Design the bracket that carries a cabinet door from inside the cabinet. The same piece serves top and bottom; 120 a year.

Seen from above, in mm: x from the bay's middle, y backward from the rim. The hinge axis is at -266/-35, where a pin with an 8.04 seat stands up from the lower bracket and down from the upper. The bracket passes a slot 32 wide and 5 high, centred on x -215, in a frame at y 30 to 32.5. Behind it lies a flat block, x -232 to -198, y 32.5 to 130. The block has M5 threads at -222/98 and -208/122, and 5 mm dowels at -208/98 and -222/122.

The door must stop at 100° open. It has a 6 mm pin for this, 26 from the hinge axis, which then lies 4° from the x direction toward the rear.

Worst load at the axis: 105 N down, 100 N sideways. Wiped with alcohol.

A flat arm fits the low slot, so it is laser-cut from 4 mm stainless 304, 30 mm wide, and needs no bending. From the block it runs straight forward, then curves left to the hinge eye.

The worst place is the block's front edge, 67.5 mm from the axis. Bending there is 105 x 67.5 / (30 x 4²/6) = 89 MPa. Twist (105 x 51 N mm) adds 36 MPa of shear, the sideways load 11 of bending. The steel yields at about 205.

A notch in the inner edge, 9 mm wide, catches the door's pin at 100°. It lies near the eye, where the bending is small.

The dowels, not the screws, set the door's axis. Their holes and the pin's are therefore reamed in one jig after the laser, while the screws have 5.5 mm clearance. The pin's hole is chamfered on both faces, so the pin can be pressed in from either side and one piece serves both ends.

CAD program (build123d, mm):

```python
"""Hinge arm. Lies as on the cabinet, seen from above."""

from build123d import *

CLEAR_M5 = 5.5
PIVOT_X, PIVOT_Y = -266, -35
DOOR_STOP = 100
ARM_X = -215
ARM_W = 30
ARM_T = 4
ARM_BEND_Y, ARM_BEND_R, ARM_EYE = -16, 16, 9
ARM_TAIL = 130
ARM_ROWS = (98, 122)
ARM_SPREAD = 7
ARM_DOWEL = 5
ARM_SCREWS, ARM_DOWELS = ([(ARM_X + side * ARM_SPREAD, y) for side, y in zip(sides, ARM_ROWS)] for sides in ((-1, 1), (1, -1)))  # the dowels set the door's axis
HINGE_PIN = 8
DOOR_PIN_R, DOOR_PIN_ANGLE = 26, 104  # the stop pins, seen from the pivot with the door shut
DOOR_PIN_D = 6
ARM_NOTCH = (9, 12)
LEAD_IN = 0.4
UP = (0, 0, 1)
LEFTWARD = (-1, 0, 0)


def mouths(piece, d, z):
    """The rims of the round holes of that diameter, at that height."""
    return piece.edges().filter_by(GeomType.CIRCLE).filter_by(lambda e: abs(2 * e.radius - d) < 0.001 and abs(e.arc_center.Z - z) < 0.001 and e.is_closed)


def door_point(radius, angle):
    """x and y of a point that lies so from the pivot."""
    return Vector(PIVOT_X, PIVOT_Y) + Vector(radius, 0).rotate(Axis.Z, angle)


inner, outer = ARM_X - ARM_W / 2, ARM_X + ARM_W / 2
knee = Vector(inner - ARM_BEND_R, ARM_BEND_Y - ARM_BEND_R)
with BuildPart() as arm:
    with BuildSketch():
        with BuildLine():
            Polyline((inner, ARM_BEND_Y), (inner, ARM_TAIL), (outer, ARM_TAIL), (outer, ARM_BEND_Y))
            RadiusArc((outer, ARM_BEND_Y), knee - Vector(0, ARM_W), ARM_BEND_R + ARM_W)
            TangentArc(knee - Vector(0, ARM_W), door_point(ARM_EYE, 195), tangent=LEFTWARD)
            ThreePointArc(door_point(ARM_EYE, 195), door_point(ARM_EYE, 120), door_point(ARM_EYE, 45))
            TangentArc(knee, door_point(ARM_EYE, 45), tangent=LEFTWARD)
            RadiusArc((inner, ARM_BEND_Y), knee, ARM_BEND_R)
        make_face()
        with Locations(Pos(PIVOT_X, PIVOT_Y) * Rot(0, 0, DOOR_PIN_ANGLE - DOOR_STOP) * Pos(DOOR_PIN_R, -DOOR_PIN_D / 2)):
            RectangleRounded(*ARM_NOTCH, 2, align=(Align.CENTER, Align.MIN), mode=Mode.SUBTRACT)  # the door's stop pin lands here
        with Locations((PIVOT_X, PIVOT_Y)):
            Circle(HINGE_PIN / 2, mode=Mode.SUBTRACT)
        with Locations(*ARM_SCREWS):
            Circle(CLEAR_M5 / 2, mode=Mode.SUBTRACT)
        with Locations(*ARM_DOWELS):
            Circle(ARM_DOWEL / 2, mode=Mode.SUBTRACT)
    extrude(amount=ARM_T, dir=UP)
    chamfer(mouths(arm, HINGE_PIN, 0) + mouths(arm, HINGE_PIN, ARM_T) + mouths(arm, ARM_DOWEL, ARM_T), LEAD_IN)

result = arm.part
```
